Two fingers slide past each other in opposite directions, and both are guided by rollers on fixed, hardened 3.5 mm shafts. Design the roller, 3,000 a year. The shaft crosses a slot 10 mm wide. From the middle of the slot, one finger fills 0.2 to 4.98 mm on one side and the other the same on the opposite side. Each has a hardened, ground track 5 mm wide. When a part is gripped, one finger bears on the top of the roller and the other underneath, with up to 364 N each at the highest pressure and longest jaw. Friction on the shaft costs grip, so keep it low. Grease is the only lubricant.

The fingers load the roller from opposite sides and move opposite ways, so one roller can serve both: it rolls on each, and the two loads cancel except for a couple. To keep that couple small, only the middle 5 mm carries load, at 4.98 mm diameter; beyond it the roller drops to 4.6 mm. The contacts are then centred 1.35 mm either side of the middle, and the shaft feels only about 0.3 of one load at each end.

The price is pressure. 364 N on 2.3 mm of rim gives about 1,510 MPa, so I choose 100Cr6, hardened through to 60 HRC and ground on rim, bore and ends.

A length of 9.9 mm spreads the couple as widely as the slot allows. The bore is 3.52 mm, with chamfered mouths that lead the shaft in.

The part in CadQuery (millimetres):

```python
"""Guide roller."""

import cadquery as cq

LEAD = 0.3  # lead-in at both mouths of the bore
ROLLER_D, ROLLER_BORE, ROLLER_L, ROLLER_RIM, ROLLER_HUB = 4.98, 3.52, 9.9, 5, 4.6

# One roller serves both fingers. Under grip one track bears on its top and the other under it, and they move opposite ways,
# so both roll, and their loads cancel but for a couple that puts 0.3 of one load on each hub
bore, hub, rim = ROLLER_BORE / 2, ROLLER_HUB / 2, ROLLER_D / 2
roller = (
    cq.Workplane("XZ")
    .polyline([(bore, 0), (rim, 0), (rim, ROLLER_RIM / 2), (hub, ROLLER_RIM / 2 + rim - hub), (hub, ROLLER_L / 2),
               (bore + LEAD, ROLLER_L / 2), (bore, ROLLER_L / 2 - LEAD)])
    .close()
    .revolve(360, (0, 0, 0), (0, 1, 0))
    .mirror("XY", union=True)
)

result = roller
```
